- Yearly need: 600, one for each sanitary reducer.
- Purpose: joins the reducer's small end to a 2 inch hose through a gasket and a hinged clamp.
- Datum: the gasket face; depths run back towards the reducer.
- Gasket: its bead sits in a groove of radius 1.6 mm, centred in the face plane on a 56.5 mm circle. Bore 47.5 mm.
- Clamp: grips a 64 mm flange with a 2.85 mm edge and a back sloping 20 degrees from the face plane.
- Reducer body: 50.8 mm outside, 47.5 mm bore, butt welded at a depth of 10 to 15 mm. The face must stay flat.
- Load: 10 bar, which parts the joint with up to 2.5 kN.
- Exposure: food, caustic, acid, steam at 121 °C; sealing face Ra 0.8 µm or finer.
- Shop: turning, milling, presses, welding and polishing; its lathes carry no face-grooving tools.

The clamp and gasket fix the flange, so the open questions are the neck, the root and how to cut the groove.

I make the ferrule 12.7 mm long. That leaves 5.8 mm of straight neck before the root fillet. The weld's heat still reaches the face over so short a way, so a copper block must chill the face during welding to keep it flat. The neck wall is 1.65 mm, matching the body. Even if the full 2.5 kN pulled on its 255 mm², the stress would be only about 10 MPa.

A 2.4 mm fillet strengthens the root, where the clamp bends the flange. It still leaves the sloping back free from 54 mm diameter outwards. About 2.4 mm of steel remains between the groove and the back.

The part is turned from 316L hollow bar, and the groove is ball milled because the lathes cannot cut it. Its lips are chamfered so that they do not cut the bead. The bore's edge loses only 0.1 mm, which leaves a sealing land 2.5 mm wide.

CAD program (CadQuery, mm):

```python
"""Clamp ferrule. Weld end at z = 0, gasket face on top."""

from math import radians, tan
import cadquery as cq

SMALL_OD = 50.8
TUBE_WALL = 1.65
SMALL_BORE = SMALL_OD - 2 * TUBE_WALL
EDGE_ROUND = 0.3
MOUTH_CHAMFER = 0.1  # only takes the burr off the bore's edge, so that the gaskets lie flush
CLAMP_LENGTH = 12.7
FLANGE_D = 64
FLANGE_EDGE = 2.85
BACK_ANGLE = 20  # the clamp wedges on this face
BACK_HEIGHT = (FLANGE_D - SMALL_OD) / 2 * tan(radians(BACK_ANGLE))
BACK_FILLET = 2.4
GROOVE_CIRCLE = 56.5
GROOVE_R = 1.6
GROOVE_CHAMFER = 0.3

edge_z = CLAMP_LENGTH - FLANGE_EDGE
ferrule = (
    cq.Workplane("XZ")
    .polyline([
        (SMALL_BORE / 2, 0), (SMALL_OD / 2, 0), (SMALL_OD / 2, edge_z - BACK_HEIGHT), (FLANGE_D / 2, edge_z),
        (FLANGE_D / 2, CLAMP_LENGTH), (SMALL_BORE / 2, CLAMP_LENGTH),
    ])
    .close()
    .revolve(360, (0, 0, 0), (0, 1, 0))
)
ferrule = (
    ferrule.edges("%CIRCLE")
    .filter(lambda e: abs(e.Center().z - (edge_z - BACK_HEIGHT)) < 0.01)
    .fillet(BACK_FILLET)
)
ferrule = ferrule.edges("%CIRCLE").edges(cq.selectors.RadiusNthSelector(-1)).fillet(EDGE_ROUND)
ferrule = ferrule.faces(">Z").edges(cq.selectors.RadiusNthSelector(0)).chamfer(MOUTH_CHAMFER)

# groove for the gasket's bead, with chamfered lips
groove = (
    cq.Workplane("XZ")
    .center(GROOVE_CIRCLE / 2, CLAMP_LENGTH)
    .circle(GROOVE_R)
    .revolve(360, (-GROOVE_CIRCLE / 2, 0, 0), (-GROOVE_CIRCLE / 2, 1, 0))
)
lip = GROOVE_R + GROOVE_CHAMFER
depth = GROOVE_R / 2
lips = (
    cq.Workplane("XZ")
    .center(GROOVE_CIRCLE / 2, CLAMP_LENGTH)
    .polyline([(-lip, 0), (lip, 0), (lip - depth, -depth), (depth - lip, -depth)])
    .close()
    .revolve(360, (-GROOVE_CIRCLE / 2, 0, 0), (-GROOVE_CIRCLE / 2, 1, 0))
)

result = ferrule.cut(groove).cut(lips)
```
